Datum: barrel axis, z from the pool floor, angles from straight ahead, counter-clockwise.

- Closes a pump barrel over its turning filter disc and lets the clean water out upward. Comes off by hand with a 14° turn.
- Disc: 210 mm over its teeth, top at z 270, 8.3 mm bore. The lid centres it and is its upper slideway.
- Barrel lugs: five, 11° wide, out to radius 116.3, undersides at z 256, centred at 53, 139, 190, 235 and 299°. Flange between them: radius 111.
- Posts at four lugs (not 190°): radius 105.6 to 108.2, up to z 267.
- Front fork at radius 112.5, −10°: prong undersides z 266.3, slot 8.4 mm, open to the left. The room below them reaches down to z 258 and ends 6 mm to the right of that point.
- Drive pinion to cover: radius 117, 22°, 30 mm across, top z 273.1.
- A wiper works under the disc straight ahead, from radius 12 to 88, and needs still water.
- Cable: 8 mm, comes up from z 133.5 at radius 134, −44°, and needs room past the lid's edge.
- Load: 314 N upward. Full sun. Top below z 300.
- 1,500 a year.

The pressure wants to lift this lid all round, so it is held at six places, with 52 N each on average: five 3 mm ledges under the barrel's lugs and a screw boss whose washer turns in below the fork.

ASA stands the sun, and injection moulding gives grille, ledges and hood in one piece. Four ledges lie below open windows, through which the mould reaches them. The rear one has no window and needs an inner slide. Ramps behind two lugs stop the lid from turning back by itself.

The grille's underside is at z 270.2, only 0.2 mm above the disc, which slides on it when the flow lifts it. A coned pin, 8.1 mm at its thickest, finds the disc's bore as the lid goes down. Most bars are 2.2 to 2.4 mm wide at their undersides. Over the wiper a wedge 2.2 mm thick closes the grille, so no flow holds the dirt against the mesh there. The 2.5 mm hood clears the pinion by 0.9 mm.

CAD program (CadQuery, mm):

```python
"""Lid."""

import math
import cadquery as cq

WALL = 3
DRAFT = 1
PILOT_D = 2.8  # cored hole for a 3.5 tapping screw
BOSS_D = 7.6
FRONT = (23, 0)  # centre of the arc of the hood's front
FOOT_R = 129
FOOT_X = FRONT[0] + FOOT_R
RING_R, RING_TOP, CROWN_TOP, GRILLE_Z = 102, 277, 281, 270.2
LID_R, LID_SKIRT_R, LID_SKIRT_Z, LID_EDGE_Z = 119, 111.3, 260, 252
HOOD_R, HOOD_W, HOOD_TOP = 116.5, 136, 276.5
LID_WINDOWS, LID_TWIST, LID_TAB_ANGLE, LID_BAND_END = (46, 132, 228, 292), 14, 74, 43
LUG_Z = 256
REAR_LEDGE = 183
CATCH_R = 112.5
CATCH_ANGLE = -10
CATCH_Z = 266.2
BRIM_R, BRIM_T, BAND_TOP, BAND_RIB_ANGLE = 131, 2, 267, -45
GRILLE_BOWS = ((-12, (-8, 10), (34, 31), (93, 42)), (-33, (-23, 23), (24, 51), (80, 63)),
               (-54, (-39, 36), (6, 68), (59, 82)), (-76, (-57, 49), (-22, 81), (19, 98)))  # apex, then three places
GRILLE_FIRST, GRILLE_PITCH, GRILLE_BARS, GRILLE_RIB = -80, 27.5, 8, 2.4
DISC_Z = 262.1


def polar(r, angle, about=(0, 0)):
    return about[0] + r * math.cos(math.radians(angle)), about[1] + r * math.sin(math.radians(angle))


def bearing_of(a, b):
    return math.degrees(math.atan2(b[1] - a[1], b[0] - a[0]))


CATCH_AT = polar(CATCH_R, CATCH_ANGLE)


class via(tuple):
    """A place that an arc passes between its two neighbours in an outline."""


def outline(points, plane="XY", origin=(0, 0, 0)):
    """A closed wire through corners (x, y)."""
    loop = [*points, points[0]]
    wire = cq.Workplane(plane, origin=origin).moveTo(*loop[0])
    for k in range(1, len(loop)):
        if isinstance(loop[k], via):
            wire = wire.threePointArc(tuple(loop[k]), loop[k + 1])
        elif not isinstance(loop[k - 1], via):
            wire = wire.lineTo(*loop[k])
    return wire.close()


def ring(*points):
    """An outline (radius, z), turned about z."""
    return outline(points, "XZ").revolve(360, (0, 0, 0), (0, 1, 0))


def sector(r0, r1, a0, a1):
    mid = (a0 + a1) / 2
    return [polar(r0, a0), polar(r1, a0), via(polar(r1, mid)), polar(r1, a1), polar(r0, a1), via(polar(r0, mid))]


def bar(a, b, w):
    """A straight band of width w."""
    angle = bearing_of(a, b)
    return [polar(w / 2, angle - 90, a), polar(w / 2, angle - 90, b), polar(w / 2, angle + 90, b), polar(w / 2, angle + 90, a)]


def slab(points, z0, z1, draft=0.0):
    """An outline drawn out from z0 to z1, which narrows on the way by the draft angle."""
    return outline(points, origin=(0, 0, z0)).extrude(z1 - z0, taper=draft)


def drafted_sector(r0, r1, a0, a1, z0, z1, draft):
    """A sector drawn out from z0 to z1: a conical ring between two leaning ends."""
    t = (z1 - z0) * math.tan(math.radians(draft))
    wedge = [polar(r0 / 2, a0), polar(2 * r1, a0), polar(2 * r1, a1), polar(r0 / 2, a1)]
    return ring((r0, z0), (r1, z0), (r1 - t, z1), (r0 + t, z1)).intersect(slab(wedge, z0, z1, draft))


def bow(a, b, c, w, z0, z1, draft):
    """A band of width w along the arc through three places, counterclockwise."""
    centre = cq.Edge.makeThreePointArc(cq.Vector(*a), cq.Vector(*b), cq.Vector(*c)).arcCenter().toTuple()[:2]
    r = math.dist(centre, a)
    band = drafted_sector(r - w / 2, r + w / 2, bearing_of(centre, a), bearing_of(centre, c), z0, z1, draft)
    return band.translate((*centre, 0))


def along(points, x0, x1):
    """An outline (y, z), drawn out along x."""
    return outline(points, "YZ", (x0, 0, 0)).extrude(x1 - x0)


def peg(d, at, z0, z1, draft=0.0):
    return cq.Workplane(origin=(*at, z0)).circle(d / 2).extrude(z1 - z0, taper=draft)


def block(x0, x1, y0, y1, z0, z1, draft=0.0):
    return slab([(x0, y0), (x1, y0), (x1, y1), (x0, y1)], z0, z1, draft)


def pilot(at, mouth, end):
    """A cored hole for a tapping screw."""
    return peg(PILOT_D, at, mouth, end, 0.5)


def rounded_top(solid, r):
    return solid.faces(">Z").edges().fillet(r)


def turned(shape, angle):
    return shape.rotate((0, 0, 0), (0, 0, 1), angle)


def both_sides(shape):
    return shape.mirror("XZ", union=True)


def hood_plan(inset=0.0):
    """The arc about FRONT, between two rounded corners."""
    r, w, corner = HOOD_R - inset, HOOD_W / 2 - inset, max(10 - inset, 2)
    x = FRONT[0] + math.sqrt((r - corner) ** 2 - (w - corner) ** 2)
    centre = (x, w - corner)
    angle = bearing_of(FRONT, centre)
    end, mid = polar(r, angle, FRONT), polar(corner, (angle + 90) / 2, centre)
    return [(60, -w), (x, -w), via((mid[0], -mid[1])), (end[0], -end[1]), via((FRONT[0] + r, 0)),
            end, via(mid), (x, w), (60, w)]


def grille():
    """Bows and slanted bars under a low crown, with a shut wedge over the wiper."""
    top, r = CROWN_TOP + 0.5, RING_R - 1.4
    apex, near, mid, far = GRILLE_BOWS[0]
    shut = [(apex, 0), near, via(mid), far, (130, 0), (far[0], -far[1]), via((mid[0], -mid[1])), (near[0], -near[1])]
    ribs = block(-RING_R, RING_R, -1.4, 1.4, GRILLE_Z, top, 2).union(slab(shut, GRILLE_Z, GRILLE_Z + 2.2))
    for x, near, mid, far in GRILLE_BOWS:
        lap = polar(1, bearing_of(mid, near), near)
        ribs = ribs.union(bow(near, (x, 0), (near[0], -near[1]), GRILLE_RIB, GRILLE_Z, top, 2))
        ribs = ribs.union(both_sides(bow(far, mid, lap, GRILLE_RIB - 0.1, GRILLE_Z, top, 2)))
    for x in (GRILLE_FIRST + k * GRILLE_PITCH for k in range(GRILLE_BARS)):
        rib = slab(bar((x, 0), polar(190, 135, (x, 0)), GRILLE_RIB - 0.2), GRILLE_Z, top, 2)
        if x > apex:
            rib = rib.cut(slab(shut, GRILLE_Z - 1, top + 1))
        ribs = ribs.union(both_sides(rib))
    crown = ring((0, GRILLE_Z - 1), (r, GRILLE_Z - 1), (r, RING_TOP - 0.3), (60, CROWN_TOP - 1.5), (25, CROWN_TOP), (0, CROWN_TOP))
    return ribs.intersect(crown)


def brim(s, inner):
    """The brim that runs from a tab out into the hood; the right one is notched for the cable."""
    notch = [polar(BRIM_R, 50), polar(LID_R + 1.5, 47), polar(LID_R + 1.5, 43)] if s < 0 else []
    edge = [polar(LID_R + 4, LID_TAB_ANGLE), via(polar(BRIM_R - 3, 63)), *notch, polar(BRIM_R, 37), polar(BRIM_R + 1, 28.5)]
    plan = [*edge, polar(inner + 4, 31), polar(inner, 35.5), via(polar(inner, 55)), polar(inner, LID_TAB_ANGLE)]
    plate = slab(plan, LID_SKIRT_Z, LID_SKIRT_Z + BRIM_T)
    return plate if s > 0 else plate.mirror("XZ")


def rear_ledge():
    """It has a lead-in at the end that goes in first."""
    top = LUG_Z - 0.1
    lead = along([(-2, top - 1.25), (6, top + 0.25), (-2, top + 0.25)], LID_SKIRT_R, LID_R)
    return turned(slab(sector(LID_SKIRT_R + 0.7, LID_R - 1.5, -0.5, LID_TWIST + 0.5), top - WALL, top).cut(lead), REAR_LEDGE)


def make_lid():
    top, skirt, band = CROWN_TOP + 0.5, LID_SKIRT_R, LID_R - 2.5
    lid = rounded_top(slab(hood_plan(), LID_SKIRT_Z, HOOD_TOP, 2), 5)
    lid = lid.union(
        ring((90, LID_SKIRT_Z), (skirt, LID_SKIRT_Z), (skirt - 0.4, 272), (RING_R, 275.5), (RING_R - 0.1, RING_TOP), (90, RING_TOP))
        .edges(cq.selectors.NearestToPointSelector((0, 0, 272))).fillet(2.5)
    )
    # outer band, tied to the skirt between the bayonet's windows
    lid = lid.union(
        ring((band + 0.2, LID_EDGE_Z), (LID_R + 0.2, LID_EDGE_Z), (LID_R - 0.2, LID_SKIRT_Z + 2.5), (band - 0.1, LID_SKIRT_Z + 2.5))
        .faces(">Z").edges(cq.selectors.RadiusNthSelector(-1)).fillet(1)
    )
    for a, b in zip(LID_WINDOWS, LID_WINDOWS[1:]):
        lid = lid.union(slab(sector(skirt - 1, band + 1, max(a + LID_TWIST + 1, LID_TAB_ANGLE - 1), b - LID_TWIST), LID_SKIRT_Z, LID_SKIRT_Z + 2.5))
    # ahead of the tabs it stands higher, carries a brim and runs into the hood, so that the front ledges hang between two supports
    cut_back = LID_WINDOWS[-1] + LID_TWIST + 1 - 360
    lid = lid.union(both_sides(drafted_sector(band - 0.1, LID_R - 0.1, 33, LID_TAB_ANGLE, LID_SKIRT_Z + 1, BAND_TOP, DRAFT)))
    for ends in ((cut_back, -33), (33, LID_BAND_END + 1)):
        lid = lid.union(slab(sector(skirt - 1, band + 1, *ends), LID_SKIRT_Z, LID_SKIRT_Z + 2.5))
    for s in (1, -1):
        lid = lid.union(brim(s, band + 1))
    lid = lid.union(both_sides(drafted_sector(band + 1, LID_R + 0.25, 42, LID_TAB_ANGLE, LID_EDGE_Z, LID_SKIRT_Z + 1, -0.6)))
    lid = lid.union(turned(block(skirt - 1, LID_R + 0.8, -0.8, 0.8, LID_SKIRT_Z + 1, BAND_TOP + 1, DRAFT), BAND_RIB_ANGLE))
    for a in LID_WINDOWS:
        lid = lid.cut(drafted_sector(skirt + 1.5, band + 0.2, a - 0.8, a + LID_TWIST + 0.8, LUG_Z - 3.1, BAND_TOP + 1, -0.5))
        lid = lid.union(slab(sector(skirt + 0.7, band + 1, a - 0.5, a + LID_TWIST + 0.5), LUG_Z - 3.1, LUG_Z - 0.1))  # ledge under the lug
        lid = lid.union(slab(sector(skirt + 0.7, band + 1, a + LID_TWIST - 1.3, a + LID_TWIST + 0.5), LUG_Z - 1, LID_SKIRT_Z - 1))  # stop
    catch = along([(-0.7, LUG_Z - 1), (2.9, LUG_Z - 1), (2.9, LUG_Z - 0.1), (1.1, LUG_Z + 0.7), (-0.7, LUG_Z - 0.1)], skirt + 1, band + 0.8)
    for a in LID_WINDOWS[::2]:
        lid = lid.union(turned(catch, a))  # ramps behind two of the lugs
    lid = lid.cut(slab(sector(105, 125, cut_back, LID_BAND_END), LID_EDGE_Z - 1, LID_SKIRT_Z))
    tab = (
        outline([(106, 273), (109.5, 271), (110, LID_SKIRT_Z + 0.5), (band + 1, LID_SKIRT_Z + 0.5), (band + 1, LID_EDGE_Z),
                 (123, LID_EDGE_Z), (122.5, 274.5), (106, 274.5)], "XZ")
        .extrude(2, both=True)
        .edges(cq.selectors.NearestToPointSelector((122.5, 0, 274.5))).fillet(1.5)
        .intersect(block(100, 130, -1.5, 1.5, LID_EDGE_Z, RING_TOP, 0.6))
    )
    lid = lid.union(both_sides(turned(tab, LID_TAB_ANGLE)))
    inside = (RING_R - 2.8, GRILLE_Z)
    lid = lid.cut(ring((0, LID_SKIRT_Z - 1), (skirt - 2.4, LID_SKIRT_Z - 1), (skirt - 2.8, GRILLE_Z), (RING_R + 0.5, 273), (RING_R + 0.2, GRILLE_Z), inside,
                       (inside[0] + 0.3, top), (0, top)))
    hollow = rounded_top(slab(hood_plan(2.5), LID_SKIRT_Z - 1, HOOD_TOP - 2.5, 2), 2.5)
    lid = lid.cut(hollow.cut(peg(2 * RING_R + 0.6, (0, 0), LID_EDGE_Z, top)))
    # the rear ledge, and the boss of the front catch with its rib from the ring to the hood's front
    roof = HOOD_TOP - 1
    rib = slab(bar(polar(RING_R - 1, CATCH_ANGLE), polar(FOOT_X, CATCH_ANGLE), 2), roof, GRILLE_Z + 0.3, 0.5)
    rib = rib.intersect(rounded_top(slab(hood_plan(1), LID_SKIRT_Z, roof, 2), 4))
    lid = lid.union(rear_ledge()).union(rib).union(peg(BOSS_D, CATCH_AT, roof, CATCH_Z, 0.5))
    lid = lid.cut(pilot(CATCH_AT, CATCH_Z, CATCH_Z + 9.2))
    lid = lid.union(grille())
    # the filter disc turns on this pin
    lid = lid.union(peg(8.1, (0, 0), GRILLE_Z + 1, DISC_Z + 3, 0.5)).union(peg(7.9, (0, 0), DISC_Z + 3, DISC_Z + 0.5, 25))
    lid = lid.cut(peg(3.4, (0, 0), DISC_Z, GRILLE_Z, DRAFT))
    return lid.union(slab([polar(104, -50), polar(109, -52.5), polar(109, -47.5)], 272.9, 275.4))  # mark for lining the lid up


result = make_lid()
```
